- In the hinge of an adjustable bicycle stem, this part locks a swinging cheek to a fixed tongue. When slackened, it must free the cheek within 2.5 mm of outward travel and stay keyed to the tongue.
- Heights run outward from the hinge's middle plane.
- Tongue: face at 8.5 mm; a 15 mm socket with its floor at 1.2 mm; six flutes of 5 mm round section, centred at 8 mm radius on the face and leaning inward 1:3.
- Cheek: 22 mm eye; 30.5 mm recess with its floor at 17 mm. The floor has 36 radial 60 degree V gaps, 2 mm deep, from the eye to 13.2 mm radius. The cheek turns on this part and moves in 0.1 mm as it is clamped.
- An M6 socket screw with a 10 mm head pulls inward with 10 kN.
- A release spring, 11.8 mm across, stands on the socket floor and is 10.3 mm long when locked.
- Torque from cheek to tongue: 115 N m.
- Wet, salty use. 50,000 a year.

The torque puts about 115 / (6 × 0.009) = 2.1 kN on each flute, and the shape combines teeth, ribs and a journal. Metal injection moulding in 42CrMo4 forms them together, with teeth and ribs in one mould half so that they stay indexed. Black zinc flake protects the steel.

The 36 teeth have 0.2 mm round crests, so they cannot rest on a flat. Under full torque they push outward with 115 / 0.0121 × tan 30 = 5.5 kN, less than the screw's 10 kN. At 2.5 mm of lift they clear the cheek by 0.7 mm.

Six ribs with the flutes' taper stand 0.08 mm clear radially, so that the teeth can seat first. Lifted, they still engage by 4.3 mm.

The journal is 21.9 mm across. The 29 mm flange sits 0.2 mm off the recess floor, which leaves the load to the tooth flanks. Under the screw head, 4.5 mm of steel separates the counterbore from the spring pocket.

The model, in CadQuery:

```python
"""Near cap."""

from math import radians, sin, sqrt, tan
import cadquery as cq

STEP = 10  # degrees a tooth
TONGUE_W = 17
CAP_D, CAP_RIM, CAP_TOP, CAP_EDGE_R = 29, 18.5, 21.5, 1
RECESS_Y = 17
COUNTERBORE_D = 12
CAP_UNDER = RECESS_Y + 0.2
CAP_FLOOR = 16
CAP_FILLET = 0.5
CAP_DRAFT = 0.5
BOLT_HOLE = 6.6
JOURNAL_D = 21.9
JOURNAL_END = TONGUE_W / 2 + 0.3
JOURNAL_EDGE_R = 0.2
TEETH, TEETH_R, TOOTH_H, TOOTH_ANGLE = 360 // STEP, 13.2, 2, 60
CREST_R, ROOT_RELIEF = 0.2, 0.3  # on the caps: no flat to rest on, and only the flanks bear
RIBS, RIB_D, RIB_W, RIB_TAPER = 6, 5, 4.8, 1 / 3  # too steep to stick
RIB_CIRCLE = 8  # radius to the flutes' centres on the tongue's face
RIB_PLAY = 0.08  # radial, between a rib and its flute when the teeth are seated
SOCKET_D = 15
WEB = 2.4
PILOT_D, PILOT_END = SOCKET_D - 0.2, WEB / 2 + 0.5
POCKET_D, POCKET_Y = 12.2, 11.5  # room for a spring in each cap


def tooth():
    """One radial tooth of a cap, with a round crest."""
    half = (CAP_UNDER - RECESS_Y + TOOTH_H) * tan(radians(TOOTH_ANGLE / 2))
    ridge = (
        cq.Workplane("YZ", origin=(TEETH_R, 0, 0))
        .polyline([(0, RECESS_Y - TOOTH_H), (half, CAP_UNDER), (-half, CAP_UNDER)])
        .close()
        .extrude(JOURNAL_D / 2 - 0.5 - TEETH_R)
        .edges("<Z")
        .fillet(CREST_R)
    )
    tip = ROOT_RELIEF / 2 / sin(radians(STEP / 2))
    spread = CAP_D * tan(radians(STEP / 2))
    sector = (
        cq.Workplane("XY", origin=(tip, 0, 0))
        .polyline([(0, 0), (CAP_D, -spread), (CAP_D, spread)])
        .close()
        .extrude(CAP_TOP)
    )
    return ridge.intersect(sector)


def rib_centre(height):
    return cq.Vector(RIB_CIRCLE + (height - TONGUE_W / 2) * RIB_TAPER, 0, height)


def rib(end, width=RIB_D):
    """One taper rib of a cap, or its flute in the tongue."""
    run = rib_centre(JOURNAL_END) - rib_centre(end)
    r, y = RIB_D / 2, width / 2
    x = sqrt(r**2 - y**2)
    outline = (
        cq.Workplane("XY", origin=rib_centre(end).toTuple())
        .moveTo(-r - x, -y)
        .lineTo(x, -y)
        .threePointArc((r, 0), (x, y))
        .lineTo(-r - x, y)
        .threePointArc((-2 * r, 0), (-r - x, -y))
        .close()
        .val()
    )
    return cq.Workplane(obj=cq.Solid.extrudeLinear(cq.Face.makeFromWires(outline), run))


def cap_section(hole):
    """Half section of a cap: counterbore, hole, spring pocket, pilot, journal, flange and dome."""
    lean = tan(radians(CAP_DRAFT))
    mouth, pocket, pilot, journal, rim = (d / 2 for d in (COUNTERBORE_D, POCKET_D, PILOT_D, JOURNAL_D, CAP_D))
    points = [
        (mouth, CAP_TOP), (mouth - lean * (CAP_TOP - CAP_FLOOR), CAP_FLOOR),
        (hole / 2, CAP_FLOOR), (hole / 2 + lean * (CAP_FLOOR - POCKET_Y), POCKET_Y),
        (pocket, POCKET_Y), (pocket + lean * (POCKET_Y - PILOT_END), PILOT_END),
        (pilot - lean * (JOURNAL_END - PILOT_END), PILOT_END), (pilot, JOURNAL_END),
        (journal - lean * (CAP_UNDER - JOURNAL_END), JOURNAL_END), (journal, CAP_UNDER),
        (rim, CAP_UNDER), (rim, CAP_RIM),
    ]
    sides = cq.Wire.makePolygon([cq.Vector(x, y, 0) for x, y in points])
    dome = cq.Edge.makeTangentArc(
        cq.Vector(mouth, CAP_TOP, 0), cq.Vector(1, -0.1, 0), cq.Vector(rim, CAP_RIM, 0)
    )
    section = cq.Sketch().face(cq.Wire.assembleEdges([*sides.Edges(), dome]))
    for x, y, r in ((rim, CAP_RIM, CAP_EDGE_R), (mouth, CAP_TOP, CAP_FILLET), (mouth, CAP_FLOOR, CAP_FILLET),
                    (journal, CAP_UNDER, CAP_FILLET), (journal, JOURNAL_END, JOURNAL_EDGE_R)):
        section = section.vertices(cq.selectors.NearestToPointSelector((x, y, 0))).fillet(r).reset()
    return section


hole = BOLT_HOLE

# the ribs end inside the pilot's wall
bore = cq.Workplane("XY").circle((POCKET_D + PILOT_D) / 4).extrude(CAP_UNDER)
cap_rib = rib(PILOT_END, RIB_W).translate((-RIB_PLAY, 0, 0)).cut(bore).val()
ribs = cq.Workplane("XY").polarArray(0, 0, 360, RIBS).eachpoint(lambda loc: cap_rib.moved(loc))

cap_tooth = tooth().val()
teeth = cq.Workplane("XY").polarArray(0, 0, 360, TEETH).eachpoint(lambda loc: cap_tooth.moved(loc))

cap = (
    cq.Workplane("XZ")
    .placeSketch(cap_section(hole))
    .revolve(360, (0, 0, 0), (0, 1, 0))
    .union(ribs)
    .union(teeth)
)

result = cap
```
